An operator steers a lifting arm by two grips, and this bar joins them. A clamp 36 mm wide, bored 20 mm, holds it in the middle. At each end sits a knuckle with a 20 mm socket that takes 19 mm of the bar; the middle of its grip lies 52 mm further out than the bar's end and 123 mm towards the operator. The hands should be 360 mm apart. The grips dip 20° below level, while the clamp's 6 mm locking pin is level and in line with the operator's push. Each knuckle has a 6 mm pin, square to the plane of the grips and 10 mm from the bar's end. All three pins are slotted spring pins. One hand may push with 200 N. We make 40 arms a year.

The hands set the length: 360 - 2 x 52 = 256 mm. Both neighbours are bored 20 mm, so bright C45 bar fits as bought and is only sawn and cross-drilled.

A one-handed push of 200 N bends the bar with 36 N m at its middle, 180 mm away. Taking the 6 mm cross hole there at its worst angle, the section modulus is about 385 mm³ and the stress 94 MPa. Pressed down square to the grips, the same 200 N twists the bar with 200 x 0.123 = 25 N m. Friction alone might let the grips creep round, so pins carry it, at about 1.2 kN on each side of the bar.

The end holes lie 118 mm from the middle and are parallel. The middle hole is turned 70° from them, since its pin is level while the grips dip 20°. All three are drilled 6 mm and need no reaming: the spring pins are made oversize, so they sit tight.

The model, in FreeCAD:

```python
"""Handlebar, along z about its middle; x is square to the plane of the grips."""

import math
import FreeCAD as App
import Part
from FreeCAD import Vector

HANDLEBAR_D, HANDLEBAR_HALF = 20, 128
CROSS_PIN_D = 6
CROSS_PIN_AT = 10
GRIP_DIP = 20


def sin(angle):
    return math.sin(math.radians(angle))


def cos(angle):
    return math.cos(math.radians(angle))


def row(count, pitch):
    return [pitch * (k - (count - 1) / 2) for k in range(count)]


X = Vector(1, 0, 0)


def cross_bore(z, direction):
    """A bore right through the bar, square to its axis at height z."""
    start = Vector(0, 0, z) - direction * HANDLEBAR_D
    return Part.makeCylinder(CROSS_PIN_D / 2, 2 * HANDLEBAR_D, start, direction)


def handlebar_holes():
    """One for each knuckle, and a level one for the clamp."""
    level = Vector(sin(GRIP_DIP), cos(GRIP_DIP), 0)
    return [*[cross_bore(z, X) for z in row(2, 2 * (HANDLEBAR_HALF - CROSS_PIN_AT))], cross_bore(0, level)]


part = Part.makeCylinder(HANDLEBAR_D / 2, 2 * HANDLEBAR_HALF, Vector(0, 0, -HANDLEBAR_HALF))
part = part.cut(handlebar_holes())

result = part
Part.show(result)
```
